Closing the brake side of an oil-filled bicycle gear hub, this part carries the wheel's left bearing and the brake rotor. From the shell's mouth face, plus outward, the aluminium shell offers a 113 mm bore to −3.3 mm and an M112 × 1.5 thread from −3.8 to −9; a hardened ring of 45 to 51.4 mm radius pushes outward at −11.1 with 26 kN; a 12 × 28 × 8 mm ball bearing on the fixed axle lies from 5 to 13 and must hold the wheel both ways; the axle is 15 mm thick inward of 4.2; and the rotor sits at 13.2 on a 34 mm spigot with six M5 screws on a 44 mm circle. Braking gives 200 Nm and the wheel about 600 N at the bearing, outdoors, and 100,000 are needed a year.

Bearing seat, thread, ring face and rotor face must run true to each other, in a light piece with ribs and bosses. That suits die-cast A380, turned on both sides, drilled, tapped and powder coated.

The thread engages over 5.2 mm: 26,000/(π × 112 × 5.2) = 14 MPa on its cylinder. It is right-handed, so braking tightens it when riding forward. Holding the bicycle on a climb with the brake turns it the other way, so the thread is set in locking compound. An O-ring of 109 × 2 mm sits in a 110 mm groove, squeezed to 1.5 mm by the shell's bore.

A lip of 24 mm bore holds the bearing on one side and a 28 mm circlip on the other; a 15 × 30 × 5 mm shaft seal follows. Six bosses, ribbed to the hub, take the rotor screws. Their holes are blind, 11.5 mm deep, and leave 4.7 mm of metal before the oil. A sloping wall joins the hub to the face behind the ring.

CAD program (FreeCAD, mm):

```python
"""Cover. Z runs along the axle from the middle of the hub; the shell's mouth face is at -39, and outward is minus."""

import math

import FreeCAD as App
import Part
from FreeCAD import Vector

MOUTH_Z = -39
COVER_THREAD = 112
SEAL_BORE_R = 56.5
THREAD_R = COVER_THREAD / 2
COVER_R, COVER_Z, COVER_OUT, ROTOR_Z, SPIGOT_R, SPIGOT_Z, LIP_R = 58.3, -27.9, -40.8, -52.2, 17, -54, 12
COVER_HUB_R, COVER_WALL_IN, COVER_WALL_OUT, COVER_CHAMFER = 18.6, -36, -40, 1.7
COVER_GROOVE_Z = -38
COVER_GROOVE_W = 2.7
COVER_GROOVE_R = 55
COVER_LAND_R = SEAL_BORE_R - 0.1
ROTOR_BOLTS, ROTOR_R, ROTOR_M, ROTOR_CORE, ROTOR_TAP, ROTOR_DRILL, ROTOR_BOSS_R = 6, 22, 5, 4.2, 9, 11.5, 5.5
CIRCLIP_GROOVE_D = 29.4
CIRCLIP_T = 1.2
LEFT_BEARING, LEFT_BEARING_Z = (12, 28, 8), -52
COVER_SEAL, COVER_SEAL_Z = (15, 30, 5), -41.3
TIGHT_BORE = 0.0005


def housing_r(bearing):
    return bearing[1] * (1 - TIGHT_BORE) / 2


def outline(points):
    """A face through (r, z) corners; a third number rounds its corner."""
    corners = [Vector(p[0], 0, p[1]) for p in points]
    edges = []
    last = corners[-1]
    for i, p in enumerate(points):
        corner = corners[i]
        if len(p) == 3:
            radius = p[2]
            back = (corners[i - 1] - corner).normalize()
            ahead = (corners[(i + 1) % len(corners)] - corner).normalize()
            half = back.getAngle(ahead) / 2
            start = corner + back * (radius / math.tan(half))
            end = corner + ahead * (radius / math.tan(half))
            middle = corner + (back + ahead).normalize() * (radius / math.sin(half) - radius)
            edges.append(Part.LineSegment(last, start).toShape())
            edges.append(Part.Arc(start, middle, end).toShape())
            last = end
        else:
            edges.append(Part.LineSegment(last, corner).toShape())
            last = corner
    return Part.Face(Part.Wire(edges))


COVER_DISH = [(51.5, COVER_OUT, 1), (51, -34, 2), (41, -32.7, 3), (27, COVER_WALL_OUT, 3), (COVER_HUB_R + 0.6, COVER_WALL_OUT, 1.5)]
COVER_INSIDE = [(26, COVER_WALL_IN, 3), (39.5, COVER_Z - 0.5, 1.5), (40, COVER_Z)]
CIRCLIP_Z = LEFT_BEARING_Z + LEFT_BEARING[2]


def rotor_boss(top):
    foot = COVER_WALL_OUT + 1.5
    top_r = ROTOR_BOSS_R - (foot - top) * math.tan(math.radians(2))
    nose = Part.makeCone(top_r, ROTOR_BOSS_R, foot - top, Vector(ROTOR_R, 0, top), Vector(0, 0, 1), 180)
    nose = nose.rotated(Vector(ROTOR_R, 0, 0), Vector(0, 0, 1), -90)
    section = Part.makePolygon([
        Vector(ROTOR_R, -ROTOR_BOSS_R, foot),
        Vector(ROTOR_R, ROTOR_BOSS_R, foot),
        Vector(ROTOR_R, top_r, top),
        Vector(ROTOR_R, -top_r, top),
        Vector(ROTOR_R, -ROTOR_BOSS_R, foot),
    ])
    root = Part.Face(section).extrude(Vector(-6, 0, 0))
    return nose.fuse(root)


def rotor_holes(diameter, depth):
    hole = Part.makeCylinder(diameter / 2, depth, Vector(ROTOR_R, 0, ROTOR_Z))
    return [hole.rotated(Vector(0, 0, 0), Vector(0, 0, 1), i * 360 / ROTOR_BOLTS) for i in range(ROTOR_BOLTS)]


seat_r, seal_r, groove_end = housing_r(LEFT_BEARING), COVER_SEAL[1] / 2, COVER_GROOVE_Z + COVER_GROOVE_W
profile = outline([
    (THREAD_R - COVER_CHAMFER, COVER_Z), (THREAD_R, COVER_Z - COVER_CHAMFER), (THREAD_R, groove_end), (COVER_GROOVE_R, groove_end),
    (COVER_GROOVE_R, COVER_GROOVE_Z), (COVER_LAND_R, COVER_GROOVE_Z), (COVER_LAND_R, MOUTH_Z),
    (COVER_R, MOUTH_Z), (COVER_R, COVER_OUT + 0.8), (COVER_R - 0.8, COVER_OUT), *COVER_DISH,
    (COVER_HUB_R, ROTOR_Z), (SPIGOT_R, ROTOR_Z), (SPIGOT_R, SPIGOT_Z), (LIP_R, SPIGOT_Z), (LIP_R, LEFT_BEARING_Z),
    (seat_r, LEFT_BEARING_Z), (seat_r, COVER_SEAL_Z), (seal_r, COVER_SEAL_Z), (seal_r, COVER_WALL_IN - 0.5),
    (seal_r + 0.5, COVER_WALL_IN), *COVER_INSIDE])
cover = profile.revolve(Vector(0, 0, 0), Vector(0, 0, 1), 360)

boss = rotor_boss(ROTOR_Z)
for i in range(ROTOR_BOLTS):
    cover = cover.fuse(boss.rotated(Vector(0, 0, 0), Vector(0, 0, 1), i * 360 / ROTOR_BOLTS))
cover = cover.removeSplitter()

circlip_groove = Part.makeCylinder(CIRCLIP_GROOVE_D / 2, CIRCLIP_T + 0.1, Vector(0, 0, CIRCLIP_Z))
cover = cover.cut(circlip_groove)
for hole in rotor_holes(ROTOR_M, ROTOR_TAP) + rotor_holes(ROTOR_CORE, ROTOR_DRILL):
    cover = cover.cut(hole)

result = cover.removeSplitter()
Part.show(result)
```
